- Moves with the feed saddle of a slurry saw, and shuts in the ball screw and rails above it. 30 a year.
- Datums: the saddle's top face at the top of its 220 mm downward stroke, the machine's middle, and the wall behind.
- An apron below it also hangs on the saddle. Its outer faces are 145 mm from the wall and 210 mm to each side; its upper edge is at -292. Four screw heads, 9 mm across, stand out in front at -299.5, 90 and 185 mm to each side.
- A fixed cover above has inner faces at 150 and 215 mm, and runs from +10 to +257, where the roof is. The roof's rear edge is folded down along the wall to +219, and is 2 mm thick there.
- The saddle's arm, 130 mm wide, passes out forward between -307 and 0.
- Splashes of oil with silicon carbide; no load but its own weight.

The apron must overlap both neighbours at every height of the saddle. It reaches from -337 to +250. That laps the lower apron by 45 mm, and with the saddle 220 mm down it still stands 20 mm inside the fixed cover. At the top it stays 7 mm under the roof.

It is a sheet of 2 mm folded to a U that is open toward the wall. It lies on the lower apron and leaves 3 mm to the fixed cover, so it slides past without rubbing. The rear edges stay 3 mm off the wall, but with the saddle up that would leave only 1 mm to the roof's fold. Half a degree of error in the tab's fold moves the apron's top by 2.2 mm, so it could catch under the roof's fold as it rises. The top 40 mm of both rear edges are therefore cut back to 6 mm off the wall. That leaves 4 mm to the roof's fold, and still 1.8 mm with such an error. With the saddle down, the lower 20 mm of this cut stand below the fixed cover, and the gap to the wall is 6 mm there.

A slot 133 mm wide, open at the bottom, lets it go on from the front over the saddle's arm. Above the slot a tab is bent forward onto the saddle's top, where two M5 screws hold it within reach. Four holes of 12 mm clear the lower apron's screw heads.

Stainless 304, laser-cut, folded and passivated, needs no paint that grit could wear off.

CAD program (build123d, mm):

```python
"""Upper apron. Laps over the way apron and rises into the top cover, so that screw and rails are shut in over the whole stroke.
Drawn with the saddle at the top of its stroke: the saddle's top face is at z = 2027, the wall at x = 0, and the front is toward -x."""

import math
from build123d import *

X = Vector(1, 0, 0)
Y = Vector(0, 1, 0)
Z = Vector(0, 0, 1)
SHEET = 2
DRILL_POINT = 0.3  # of the diameter, at 118 degrees
SADDLE_Z = (1720, 2027)
RAM_HALF = 65
LEDGE_HALF = 200
LEDGE_DEPTH = 135
APRON_GAP = 8
UPPER_APRON_Z = (SADDLE_Z[0] - 30, SADDLE_Z[1] + 250)

class Metric:
    def __init__(self, pitch, hole, head, key, flats, nut):
        self.pitch, self.hole, self.head, self.key, self.flats, self.nut = pitch, hole, head, key, flats, nut

METRIC = {3: Metric(0.5, 3.4, 5.5, 2.5, 5.5, 2.4), 4: Metric(0.7, 4.5, 7, 3, 7, 3.2), 5: Metric(0.8, 5.5, 8.5, 4, 8, 4.7),
          6: Metric(1, 6.6, 10, 5, 10, 5.2), 8: Metric(1.25, 9, 13, 6, 13, 6.8), 10: Metric(1.5, 11, 16, 8, 16, 8.4),
          12: Metric(1.75, 13.5, 18, 10, 18, 10.8), 16: Metric(2, 17.5, 24, 14, 24, 14.8),
          20: Metric(2.5, 22, 30, 17, 30, 18), 24: Metric(3, 26, 36, 19, 36, 21.5)}
HERE, ADD, CUT = Location(), Mode.ADD, Mode.SUBTRACT
STANDING, HANGING = (Align.CENTER, Align.CENTER, Align.MIN), (Align.CENTER, Align.CENTER, Align.MAX)


def at(point, way=Z, across=None):
    """The place at a point whose z runs along way and whose x runs along across."""
    way = Vector(way).normalized()
    across = (Y if abs(way.X) > 0.9 else X) if across is None else across
    return Location(Plane(Vector(point), x_dir=across - way * across.dot(way), z_dir=way))


def spot(place, point=(0, 0, 0)):
    """Where a point of a placed piece lies."""
    return (place * Pos(Vector(point))).position


def heading(place, way=Z):
    return spot(place, way) - spot(place)


def both(half, middle=0):
    return middle - half, middle + half


def size(span):
    return abs(span[1] - span[0])


def block(xs, ys, zs, mode=ADD, r=0, along=Axis.Z):
    """A box between three pairs of faces; r rounds its edges along one axis."""
    box = Solid.make_box(size(xs), size(ys), size(zs), Plane((min(xs), min(ys), min(zs))))
    add(box.fillet(r, box.edges().filter_by(along)) if r else box, mode=mode)


def boss(points, way, d, length, mode=ADD):
    """A cylinder from each point along way."""
    with Locations(*[at(p, way) for p in points]):
        Cylinder(d / 2, length, align=STANDING, mode=mode)


def drill(points, way, d, depth):
    boss(points, way, d, depth, CUT)


def revolved(profile):
    """Revolves corners given as (diameter, z) about the z axis."""
    profile = [p for p, before in zip(profile, [None, *profile]) if p != before]
    return Solid.revolve(Face(Wire.make_polygon([(d / 2, 0, z) for d, z in profile])), 360, Axis.Z)


def stepped(start, steps):
    """Corners of steps (diameter, up to z) and tapers (diameter, diameter, up to z)."""
    profile = []
    for *ds, end in steps:
        profile += [(ds[0], start), (ds[-1], end)]
        start = end
    return profile


def blind_thread(d, depth, pitch=None):
    """A tapped hole along z; the core hole goes three pitches deeper and ends in the drill's point."""
    pitch = pitch or METRIC[d].pitch
    core, floor = round(d - pitch, 1) if d <= 13 else round(4 * (d - pitch)) / 4, depth + 3 * pitch
    return revolved([(0, 0), *stepped(0, [(d, depth), (core, floor)]), (0, floor + DRILL_POINT * core)])


def bends(points, radius):
    """Start, middle and end of the bend at each corner of a polyline, each with the direction there."""
    points, found = [Vector(p) for p in points], []
    for a, b, c in zip(points, points[1:], points[2:]):
        u, v = (b - a).normalized(), (c - b).normalized()
        half = math.radians(u.get_angle(v)) / 2
        back, rise = radius * math.tan(half), radius / math.cos(half) - radius
        found.append([(b - u * back, u), (b + (v - u).normalized() * rise, (u + v).normalized()), (b + v * back, v)])
    return [[(points[0], (points[1] - points[0]).normalized())], *found, [(points[-1], (points[-1] - points[-2]).normalized())]]


def track(points, radius, shift=0, normal=Z):
    """Lines and arcs along a polyline with rounded corners, shifted sideways in the plane square to normal."""
    knots = [[p + normal.cross(way) * shift for p, way in bend] for bend in bends(points, radius)]
    edges = []
    for before, bend in zip(knots, knots[1:]):
        if (bend[0] - before[-1]).length > 1e-4:
            edges.append(Edge.make_line(before[-1], bend[0]))
        if len(bend) == 3:
            edges.append(Edge.make_three_point_arc(*bend))
    return edges


def folded(points, t, run, radius=None):
    """Sheet bent along a polyline (its middle line) and drawn out by the vector run; the inside radius is t unless given."""
    left, right = (track(points, (radius or t) + t / 2, shift, run.normalized()) for shift in both(t / 2))
    ends = [Edge.make_line(left[0] @ 0, right[0] @ 0), Edge.make_line(left[-1] @ 1, right[-1] @ 1)]
    add(Solid.extrude(Face(Wire([*left, *right, *ends])), run))


def xyz(point):
    return [round(value, 4) + 0.0 for value in point]


def thread(male, d, pitch, start, end):
    return {"male": male, "d": d, "pitch": pitch, "from": xyz(start), "to": xyz(end)}


def put(names, *moves, **more):
    """A step in the order of assembly; the moves lead from the place outward."""
    step = {"put": [names] if isinstance(names, str) else names, **more}
    if len(moves) == 1:
        return {**step, "from": xyz(moves[0].normalized()), "travel": round(moves[0].length, 1)}
    return {**step, "path": [xyz(move) for move in moves]} if moves else step


class Screws:
    """Like screws of one joint. Their heads bear at points, and their shanks run along way through grip mm of clearance.
    The pattern is repeated at each place in on. A piece gets its holes in the pattern's own frame, or seen from its place."""

    stock = {}

    def __init__(self, kind, d, length, points, way, grip, on=(HERE,), nuts=False):
        self.d, self.length, self.grip, self.metric = d, length, grip, METRIC[d]
        self.depth = length - grip + math.ceil(2 * self.metric.pitch)
        self.own = [at(p, -way) for p in points]
        self.placed = [[place * p for p in self.own] for place in on]
        self.screws = [self.take(f"{kind} M{d}x{length}", row) for row in self.placed]
        self.nuts = [self.take(f"Nut M{d}", [p * at(-Z * grip, -Z) for p in row]) if nuts else [] for row in self.placed]

    def take(self, name, places):
        taken = self.stock.setdefault(name, [])
        taken += places
        return [f"{name}-{k + 1}" for k in range(len(taken) - len(places), len(taken))]

    def seen_from(self, place):
        return self.own if place is None else [place.inverse() * p for row in self.placed for p in row]

    def cut(self, place, d, start, end):
        with Locations(*[p * Pos(0, 0, -start) for p in self.seen_from(place)]):
            Cylinder(d / 2, end - start, align=HANGING, mode=CUT)

    def clear(self, place=None, sunk=0):
        self.cut(place, self.metric.hole, 0, self.grip)
        if sunk:
            self.cut(place, self.metric.head + (1 if self.d < 8 else 2), -sunk, 0)

    def tap(self, place=None, through=0):
        self.cut(place, self.d, self.grip, self.grip + (through or self.depth))

    def blind_threads(self, place=None):
        hole = at(-Z * self.grip, -Z) * blind_thread(self.d, self.depth)
        return [p * hole for p in self.seen_from(place)]

    def tap_blind(self, place=None):
        add(self.blind_threads(place), mode=CUT)

    def threads(self, place=None, rows=1):
        """The tapped holes of a bought part."""
        places = self.seen_from(place)[:rows * len(self.own)]
        return [thread(False, self.d, self.metric.pitch, spot(p, -Z * self.grip), spot(p, -Z * (self.length + 1))) for p in places]

    def names(self, *rows):
        return [name for k in rows or range(len(self.placed)) for name in self.screws[k] + self.nuts[k]]

    def steps(self, *rows, singly=False, further=0):
        """Their steps in the order of assembly; singly where they stand round something, further where they lie deep."""
        found = []
        for k in rows or range(len(self.placed)):
            out = heading(self.placed[k][0])
            found += [put(names, out * (self.length + 2 + further - min(self.grip, 0))) for names in (self.screws[k] if singly else [self.screws[k]])]
            if self.nuts[k]:
                found.append(put(self.nuts[k], -out * (self.length - self.grip + 2)))
        return found


APRON_SCREWS = Screws("Button screw", 5, 10, [(-LEDGE_DEPTH - APRON_GAP - SHEET, y, SADDLE_Z[0] + 7.5) for y in (*both(185), *both(90))], X, SHEET)
UPPER_APRON_SCREWS = Screws("Button screw", 5, 10, [(-LEDGE_DEPTH - 27, y, SADDLE_Z[1] + SHEET) for y in both(40)], -Z, SHEET)


def way_section(gap, back, z):
    """Middle line of a cover that is open toward the wall and stands so far off the ledge."""
    front, half = -LEDGE_DEPTH - gap - SHEET / 2, LEDGE_HALF + gap + SHEET / 2
    return [(back, -half, z), (front, -half, z), (front, half, z), (back, half, z)]


section, top = way_section(APRON_GAP + SHEET, -3, UPPER_APRON_Z[0]), SADDLE_Z[1]
front, tab = section[1][0], RAM_HALF - 3
with BuildPart() as apron:
    folded(section, SHEET, Z * size(UPPER_APRON_Z))
    block(both(5, front), both(RAM_HALF + 1.5), (UPPER_APRON_Z[0], top + 8), CUT)
    block((-6, 0), both(LEDGE_HALF + 20), (UPPER_APRON_Z[1] - 40, UPPER_APRON_Z[1]), CUT)  # the rear edges clear the roof's fold, even if the tab is folded half a degree out
    folded([(front, -tab, top + 8), (front, -tab, top + SHEET / 2), (front - 26, -tab, top + SHEET / 2)], SHEET, Y * 2 * tab)
    drill([spot(screw) for screw in APRON_SCREWS.own], -X, 12, SHEET)
    UPPER_APRON_SCREWS.clear()

result = apron.part
```
